- The part closes the top of a gimbal's controller box and hangs box and circuit board under a boom.
- Datum: the pan axis; x to the side, y rearward, in mm.
- Above: two clamps that hold the boom, each 36 mm wide, with flat undersides. Their M3 bolts at (±14.5, −40) and (±14.5, 32) pass through this part and are drawn to 0.8 N·m.
- Below: a box 63 mm square with 4 mm corners, centred at (0, −14.5).
- The board's four pillars take M3 screws from above, on a 45 mm square about the box's centre.
- Leads come down the pan axis through a rubber grommet made for a 16 mm hole in a 2 mm panel.
- Ten are needed a year; dry outdoor use.

One flat plate can be both the lid and the pressure plate under the boom's clamps, which saves a separate bracket. The grommet asks for 2 mm. I take 6061-T6, because each clamp bolt pulls about 0.8 / (0.2 x 0.003) = 1.3 kN, and a plastic lid would creep under that.

The front of the outline follows the box: 63 mm square with 4 mm corners. The rear clamp's bolts lie 15 mm behind the box, so the plate runs on in a tapering tail that ends in a 4.5 mm radius round each bolt. The front clamp's bolts fall inside the square.

The 16 mm grommet hole is on the pan axis, so leads drop straight through as the gimbal turns. The eight screw holes are 3.4 mm. Laser cutting gives the whole shape in one step; tumbling and anodising finish it.

The part in build123d (millimetres):

```python
"""Box lid."""

import math
from build123d import *

PLATE = 2
M3_FREE = 3.4
STACK_XY = 22.5  # M3 on the 45 square
BIG_CLAMP = (36, 14, 14.5)
BOOM_CLAMPS = (-40, 32)
GROMMET_HOLE = 16
BOX = 63
BOX_Y = -14.5
BOX_R = 4


def corners(x, y=None):
    return [(x, y or x), (-x, y or x), (-x, -(y or x)), (x, -(y or x))]


def belt(*wheels):
    """The outline that runs anticlockwise round circles (x, y, r); a negative r is a hollow corner, 0 a sharp one."""
    runs = []
    for (x0, y0, r0), (x1, y1, r1) in zip(wheels, wheels[1:] + wheels[:1]):
        a = math.atan2(y1 - y0, x1 - x0) - math.acos((r0 - r1) / math.hypot(x1 - x0, y1 - y0))
        runs.append((Vector(x0 + r0 * math.cos(a), y0 + r0 * math.sin(a)), Vector(x1 + r1 * math.cos(a), y1 + r1 * math.sin(a))))
    with BuildSketch() as outline:
        with BuildLine():
            for (start, end), (following, _) in zip(runs, runs[1:] + runs[:1]):
                Line(start, end)
                if (following - end).length > 1e-6:
                    TangentArc(end, following, tangent=end - start)
        make_face()
    return outline.sketch


def holes(diameter, places):
    """Cuts round holes in the sketch that is open."""
    with Locations(*places):
        Circle(diameter / 2, mode=Mode.SUBTRACT)


def clamp_holes(size, places):
    return [(x, y) for y in places for x in (size[2], -size[2])]


BOX_SCREWS = [(x, BOX_Y + y) for x, y in corners(STACK_XY)]

a, x, rear = BOX / 2 - BOX_R, BIG_CLAMP[2], BOOM_CLAMPS[1]
with BuildPart() as lid:
    with BuildSketch():
        add(belt((-a, BOX_Y - a, BOX_R), (a, BOX_Y - a, BOX_R), (a, BOX_Y + a, BOX_R), (x, rear, 4.5), (-x, rear, 4.5), (-a, BOX_Y + a, BOX_R)))
        holes(GROMMET_HOLE, [(0, 0)])
        holes(M3_FREE, clamp_holes(BIG_CLAMP, BOOM_CLAMPS) + BOX_SCREWS)
    extrude(amount=PLATE)

result = lid.part
```
